Everything in the head of an 8-channel pipette builds on this part, and must lift out with it. Heights are from the face on which the cone plate is screwed to it.

- Eight cylinders at 9 mm pitch stand on the plate: 6.0 mm across up to 7.3, then a 3.2 mm sleeve that must be guided near 16. Each may rise 2.2 mm, then must stop, with up to 20 N.
- A 4.5 mm spring round each sleeve needs a seat at 14.8.
- Plate screws, 1.7 mm, enter 3 mm at 27 and 9 either side, alternately 2.4 in front and behind.
- The central guide shaft has a 2.02 mm seat, and its shoulder stands at 16.4. It must stay square.
- Ejector rods, 2 mm, pass at ±36; their springs stand at 16.4.
- The shells' cradles take 78.6 × 9.5 near height 14 and 78.6 × 9.2 near 2; a deck up to 12 wide fits between 14.8 and 16.4. Shell screws, 2.2 mm, cross at ±41.2, height 20.4, with 2 mm of room behind the seam.
- Moving parts come down to 16.6 within ±34.

6,000 a year.

Stiffness and true spacing matter most here, so the block is moulded in PBT with 30% glass, which also takes up little water.

It is a box open toward the plate. The ceiling at 9.5 stops each cylinder after 2.2 mm. Above it, eight pockets 4.8 mm across hold the springs up to the deck, whose 3.3 mm holes guide the sleeves.

The pockets leave thick plastic between them, which would shrink unevenly. Slots 2 mm wide from above thin it to walls of about 1.2 mm. Solid ends would be thicker still: 5.3 mm from the last pocket to the end face, with only the rod's hole through them. So they are cored too, from below, between 34.75 and 37.85 either side, 6.3 mm wide and up to 14.8. This leaves 0.85 mm where the pocket comes nearest, and about 1.3 mm at the end face.

In the middle the material stays, and gives the shaft 6.9 mm of press length. A moulded hole would not be true enough for a 0.02 mm press, so this seat is drilled and reamed afterwards.

The 12 mm deck is trapped in the shells. At each end a 2 mm ear rises behind the seam with a slot open at the top, so a shell screw holds the block, yet it lifts out once the screws are gone. If the deck ended with the box, each ear would join it over only 2.1 × 1.6 mm. Should the push of eight cylinders, 160 N, reach the two screws, 80 N acting 2 mm out would put about 180 MPa on that root, more than this PBT bears. So the deck runs on under the ears to ±43.5 at its full width, which brings this down to about 31 MPa. The tool parts at the deck.

The part in FreeCAD (millimetres):

```python
"""Cylinder block. Carries channels, guide shaft and ejector, so that the works lift out of the shells as one"""

import math
import FreeCAD as App
import Part
from FreeCAD import Vector

DRAFT = 0.6
SLOPE = math.tan(math.radians(DRAFT))
PITCH, CHANNELS = 9, 8
ROW = [PITCH * (i - (CHANNELS - 1) / 2) for i in range(CHANNELS)]
CONE_GIVE = 2.2
CUP_H = 6.1
RETAINER_FLANGE = 1.2
SLEEVE_D = 3.3
HEAD_SCREWS = [(s * x, y) for s in (-1, 1) for x, y in ((41.2, 33.5), (45, 62))]
PLATE_Y = 11.1
PLATE_T = 2
PLATE_SCREWS = [(PITCH * k, z) for k, z in ((-3, 2.4), (-1, -2.4), (1, 2.4), (3, -2.4))]
CUP_Y = PLATE_Y + PLATE_T
CONE_SPRING_Y = CUP_Y + CUP_H + RETAINER_FLANGE
BLOCK_L, BLOCK_W, BLOCK_ROOM, BLOCK_WALL, POCKET_D = 78.4, 9.5, 6.6, 1.2, 4.8
DECK_Y, DECK_T, DECK_W = 27.9, 1.6, 12
BLOCK_TOP_Y = DECK_Y + DECK_T
EAR_X, EAR_Y = HEAD_SCREWS[2]
EAR_W, EAR_T = 5, 2
SHAFT_SEAT_D = 2
ROD_D = 2
ROD_X = 36


def post(d, z0, z1):
    """A round post or core pin, d across at z0, that narrows by the draft toward z1."""
    h = abs(z1 - z0)
    return Part.makeCone(d / 2, d / 2 - h * SLOPE, h, Vector(0, 0, z0), Vector(0, 0, z1 - z0))


def rib(x, y, z0, z1):
    """A block that narrows by the draft from z0 toward z1."""
    def outline(z, inset):
        xa, xb = min(x) + inset, max(x) - inset
        ya, yb = min(y) + inset, max(y) - inset
        return Part.makePolygon([Vector(xa, ya, z), Vector(xb, ya, z), Vector(xb, yb, z), Vector(xa, yb, z), Vector(xa, ya, z)])

    return Part.makeLoft([outline(z0, 0), outline(z1, abs(z1 - z0) * SLOPE)], True, True)


def block_coring():
    """Slots from above, between the springs' pockets."""
    return [rib((x - 1, x + 1), (-BLOCK_ROOM / 2, BLOCK_ROOM / 2), BLOCK_TOP_Y - CUP_Y, CONE_SPRING_Y + CONE_GIVE + DECK_T - CUP_Y) for x in (PITCH * k for k in (-3, -2, -1, 1, 2, 3))]


deck, top, stop, ear = DECK_Y - CUP_Y, BLOCK_TOP_Y - CUP_Y, CONE_SPRING_Y + CONE_GIVE - CUP_Y, EAR_Y - CUP_Y
half, grown = BLOCK_L / 2, (ear - deck) * SLOPE

room = rib((BLOCK_WALL - half, half - BLOCK_WALL), (-BLOCK_ROOM / 2, BLOCK_ROOM / 2), 0, stop)
for x, z in PLATE_SCREWS:
    room = room.cut(post(3.9, stop, 0).translated(Vector(x, -z, 0)))

part = rib((-half, half), (-BLOCK_W / 2, BLOCK_W / 2), deck, 0)
# The deck runs on under the ears, and ends clear of the shells' wall
part = part.fuse(rib((0.2 - EAR_X - EAR_W / 2, EAR_X + EAR_W / 2 - 0.2), (-DECK_W / 2, DECK_W / 2), deck, top))
for x in (-EAR_X, EAR_X):
    part = part.fuse(rib((x - EAR_W / 2, x + EAR_W / 2), (-grown, EAR_T + grown), deck, ear + 2))
    part = part.cut(rib((x - 1.2, x + 1.2), (-1, EAR_T + 1), ear + 3, ear - 1.2))
for core in [room, *block_coring()]:
    part = part.cut(core)
for x in ROW:
    part = part.cut(post(POCKET_D, stop, deck).translated(Vector(x, 0, 0)))
    part = part.cut(Part.makeCylinder(SLEEVE_D / 2, top, Vector(x, 0, 0)))
for s in (-1, 1):  # the ends are cored from below, round the ejector rods
    part = part.cut(rib((s * (ROD_X - 1.25), s * (half - BLOCK_WALL - 0.15)), (0.15 - BLOCK_ROOM / 2, BLOCK_ROOM / 2 - 0.15), stop, deck))
for x in (-ROD_X, ROD_X):
    part = part.cut(Part.makeCylinder(ROD_D / 2 + 0.15, top, Vector(x, 0, 0)))
for x, z in PLATE_SCREWS:
    part = part.cut(post(1.45, 0, 5).translated(Vector(x, -z, 0)))
part = part.cut(Part.makeCylinder(SHAFT_SEAT_D / 2, top))

result = part.removeSplitter()
Part.show(result)
```
